Two servomotors in a robot's forearm need their rear ends closed, with a socket for the lead. One of the motors sits inside a tube of 150 mm bore.
- The motor's rear face has eight sides, 118 mm across four of them and 126 across the diagonal ones.
- It has four M5 threads on a 106 mm circle, on the diagonals.
- The motor's own M8 screws lie on a 145 mm circle, and a driver must reach their 13 mm heads from behind.
- The socket is central, with an M20 × 1.5 shank 8 mm long, and a lock nut 3 mm thick goes on inside.
- A 9 mm lead joins socket and windings.
- A flat gasket lies between cover and motor. IP67.
- 1,000 a year.

A thousand alike each year repay an iron mould, so the cover is gravity die cast in A356. Only the joint face and the holes are machined.

The outside follows the motor's eight sides, which leaves 3 mm between cover and screw heads for the driver. It draws in by 1.5 mm over its height, to leave the mould. At 131 mm across it also goes into the tube.

The roof is 5 mm thick, because an 8 mm shank less a 3 mm nut leaves just that. It is tapped M20 × 1.5, so the socket screws in and the nut locks it. Inside, a round room 94 mm wide and 30 high gives the lead space to bend. The metal left in the diagonal corners holds the M5 screws, whose heads are sunk 5 mm.

The part in build123d (millimetres):

```python
"""Wrist motor cover."""

import math
from collections import namedtuple
from build123d import *

Bolts = namedtuple("Bolts", "spots size grip length dowels sunk", defaults=((), 0))
Motor = namedtuple("Motor", "flange corner plate body length pilot shaft reach bolts key draw stator rotor windows tail")  # draw: the screw in its shaft's end; windows: their diameter and circle; tail: what stands under its cover


def polar(radius, angle):
    return radius * math.cos(math.radians(angle)), radius * math.sin(math.radians(angle))


def circle_of(count, diameter, first=None):
    """Evenly spaced places; they straddle the x axis unless the first one's angle is given."""
    return tuple(polar(diameter / 2, (180 / count if first is None else first) + 360 * k / count) for k in range(count))


STOCK = 3
PITCH = {3: 0.5, 4: 0.7, 5: 0.8, 6: 1, 8: 1.25, 10: 1.5, 12: 1.75, 16: 2}
CLEARANCE = {3: 3.4, 4: 4.5, 5: 5.5, 6: 6.6, 8: 9, 10: 11, 12: 13.5, 16: 17.5}
HEAD = {3: 5.5, 4: 7, 5: 8.5, 6: 10, 8: 13, 10: 16, 12: 18, 16: 24}  # ISO 4762
DOWEL_D = 10
DOWEL_LONG = 24
DOWEL_SLIDE, DOWEL_PLAY = 0.5, 0.03  # each way along its slot, and across it
WRIST_MOTOR = Motor(130, 22, 14, 118, 200, 95, 19, 36, Bolts(circle_of(4, 145), 8, 14, 25), None, None, 110, 82, (12, 52), 0)
MOTOR_COVER_HIGH = 35
MOTOR_COVER_WALL = 5
PORT_D = 20
PORT_PITCH = 1.5


def flipped(plane):
    return Plane(plane.origin, plane.x_dir, -plane.z_dir)


def moved(plane, x=0, y=0, z=0, turn=0):
    along, across = polar(1, turn)
    return Plane(plane.from_local_coords((x, y, z)), plane.x_dir * along + plane.y_dir * across, plane.z_dir)


def outline(corners):
    """A polygon through (x, y), or (x, y, radius) where the corner is rounded."""
    points, ends, edges = [Vector(c[0], c[1]) for c in corners], [], []
    for k, (corner, p) in enumerate(zip(corners, points)):
        a, b = (points[k - 1] - p).normalized(), (points[(k + 1) % len(points)] - p).normalized()
        if len(corner) > 2:
            half, r = math.acos(a.dot(b)) / 2, corner[2]
            ends.append((p + a * (r / math.tan(half)), p + (a + b).normalized() * (r / math.sin(half) - r), p + b * (r / math.tan(half))))
        else:
            ends.append((p,))
    for here, there in zip(ends, ends[1:] + ends[:1]):
        if len(here) > 1:
            edges.append(Edge.make_three_point_arc(*here))
        if (here[-1] - there[0]).length > 1e-6:
            edges.append(Edge.make_line(here[-1], there[0]))
    return Face(Wire(edges))


def belt(circles, grow=0):
    """The outline that a belt takes round circles (x, y, radius), listed anticlockwise."""
    pairs = list(zip(circles, [*circles[1:], circles[0]]))
    leave = [math.degrees(math.atan2(b[1] - a[1], b[0] - a[0]) - math.acos((a[2] - b[2]) / math.dist(a[:2], b[:2]))) for a, b in pairs]
    rim = lambda c, angle: Vector(c[0], c[1]) + Vector(*polar(c[2] + grow, angle))
    edges = []
    for k, (a, b) in enumerate(pairs):
        wrap = (leave[k] - leave[k - 1]) % 360
        edges.append(Edge.make_three_point_arc(*(rim(a, leave[k - 1] + wrap * f) for f in (0, 0.5, 1))))
        edges.append(Edge.make_line(rim(a, leave[k]), rim(b, leave[k])))
    return Face(Wire(edges))


def turn(profile, plane=Plane.XY, mode=Mode.ADD):
    """Revolves (radius, z) or (radius, z, fillet) about the plane's normal."""
    return revolve(Plane(plane.origin, plane.x_dir, -plane.y_dir) * outline(profile), Axis(plane.origin, plane.z_dir), mode=mode)


def drafted(circles, levels, plane=Plane.XY, mode=Mode.ADD):
    """A belt outline carried through levels (z, growth)."""
    return loft([plane.offset(z) * belt(circles, grow) for z, grow in levels], ruled=True, mode=mode)


Seat = namedtuple("Seat", "name plane d depth above inner lead fit", defaults=(0, STOCK + 1, 0, 0, False))  # a round face, bore or spigot
Land = namedtuple("Land", "name plane circles depth above fit", defaults=(0, STOCK + 1, False))  # a flat or pocket inside a belt outline
Holes = namedtuple("Holes", "name plane spots d depth kind through pitch above", defaults=("drill", False, None, 0))  # drill, flat, tap, ream or bore


def drilled(holes):
    """Diameter and depth of the drill that goes before a tap or reamer."""
    if holes.kind == "tap":
        pitch = holes.pitch or PITCH[holes.d]
        return round(holes.d - pitch + 0.01, 1), holes.depth + 3 * pitch
    return (holes.d - (0.2 if holes.d <= 13 else 0.5), holes.depth + 1) if holes.kind in ("ream", "bore") else (holes.d, holes.depth)


def removed(cut):
    """The solids that one machined feature takes away."""
    spun = lambda profile: Solid.revolve(Plane.XZ * outline(profile), 360, Axis.Z)
    if isinstance(cut, Land):
        return [Solid.extrude(cut.plane.offset(-cut.depth) * belt(cut.circles), cut.plane.z_dir * (cut.depth + cut.above))]
    r = cut.d / 2
    if isinstance(cut, Seat):
        i, c = cut.inner / 2, cut.lead
        outer = [(r, -c), (r + c, 0), (r + c, cut.above)] if c and not i else [(r, cut.above)]
        inner = [(i - c, cut.above), (i - c, 0), (i, -c)] if c and i else [(i, cut.above)]
        return [cut.plane * spun([(i, -cut.depth), (r, -cut.depth), *outer, *inner])]
    core, deep = drilled(cut)
    point = 0 if cut.kind == "flat" or core > 25 else core / 2 / math.tan(math.radians(59))
    full = cut.depth if cut.kind == "tap" else deep
    pilot = dict.fromkeys([(r, -full), (core / 2, -full), (core / 2, -deep)])
    hole = spun([(0, cut.above), (r, cut.above), *pilot, (0, -deep - point)])
    return [moved(cut.plane, *spot) * hole for spot in cut.spots]


def machine(cuts):
    if cuts:
        add([solid for cut in cuts for solid in removed(cut)], mode=Mode.SUBTRACT, clean=False)


def cleared(name, bolts, plane, slotted=False):
    """Screw holes, counterbores and dowel holes or slots in the piece over the joint face."""
    holes = [Holes(f"{name} screw holes", plane.offset(bolts.grip), bolts.spots, CLEARANCE[bolts.size], bolts.grip, through=True)]
    if bolts.sunk:
        holes.insert(0, Holes(f"{name} counterbores", plane.offset(bolts.grip + bolts.sunk), bolts.spots, HEAD[bolts.size] + (2 if bolts.size > 6 else 1), bolts.sunk, "flat", above=STOCK))
    under, spots = flipped(plane), [(x, -y) for x, y in bolts.dowels]
    if slotted:
        return holes + dowel_slots(name, under, spots)
    return holes + [Holes(f"{name} dowel", under, spots, DOWEL_D, DOWEL_LONG / 2 + 1, "ream")] * bool(bolts.dowels)


def dowel_slots(name, plane, spots):
    """Where a pilot or another dowel centres a piece, a dowel sets only its angle, and stands in a slot that points at that centre."""
    ends = [(way * DOWEL_SLIDE, 0, (DOWEL_D + DOWEL_PLAY) / 2) for way in (1, -1)]
    return [Land(f"{name} dowel slot", moved(plane, x, y, turn=math.degrees(math.atan2(y, x))), ends, DOWEL_LONG / 2 + 1, fit=True) for x, y in spots]


def rim(builder, plane):
    """The edges that lie in a plane."""
    return [e for e in builder.edges() if all(abs(plane.to_local_coords(e @ t).Z) < 1e-3 for t in (0, 0.4, 1))]


UNDERSIDE = flipped(Plane.XY)


def motor_outline(motor, grow=0):
    """The corner circles of a motor's eight-sided body, which leaves the way to its screws free."""
    flat, slant = motor.body / 2 + grow - 8, (math.hypot(*motor.bolts.spots[0]) - HEAD[motor.bolts.size] / 2 - 3 + grow - 8) * math.sqrt(2)
    return [(*tuple(moved(Plane.XY, turn=90 * k).from_local_coords((flat, way * (slant - flat))))[:2], 8) for k in range(4) for way in (-1, 1)]


def motor_cover_bolts(motor):
    return Bolts(circle_of(4, 2 * math.hypot(*motor.bolts.spots[0]) - HEAD[motor.bolts.size] - 26), 5, MOTOR_COVER_HIGH - 5, 40, (), 5)


def motor_cover_room(motor):
    return min(motor.body / 2 - 8, round(math.hypot(*motor_cover_bolts(motor).spots[0])) - 6)


def motor_cover_blank(motor):
    with BuildPart() as cover:
        drafted(motor_outline(motor), [(-2, 0), (MOTOR_COVER_HIGH, -1.5)])
        fillet(rim(cover, Plane.XY.offset(MOTOR_COVER_HIGH)), 3)
        r = motor_cover_room(motor)
        turn([(0, -2), (r, -2), (r - 2, MOTOR_COVER_HIGH - MOTOR_COVER_WALL, 4), (0, MOTOR_COVER_HIGH - MOTOR_COVER_WALL)], mode=Mode.SUBTRACT)
    return cover.part


def motor_cover_cuts(motor):
    socket = Holes("socket thread", Plane.XY.offset(MOTOR_COVER_HIGH), [(0, 0)], PORT_D, MOTOR_COVER_WALL, "tap", True, PORT_PITCH)
    return [Seat("joint face", UNDERSIDE, 1.3 * motor.body), *cleared("cover", motor_cover_bolts(motor), Plane.XY)] + [socket] * (motor is WRIST_MOTOR)


blank = motor_cover_blank(WRIST_MOTOR)
cuts = motor_cover_cuts(WRIST_MOTOR)

with BuildPart() as piece:
    add(blank)
    machine(cuts)

result = piece.part
```
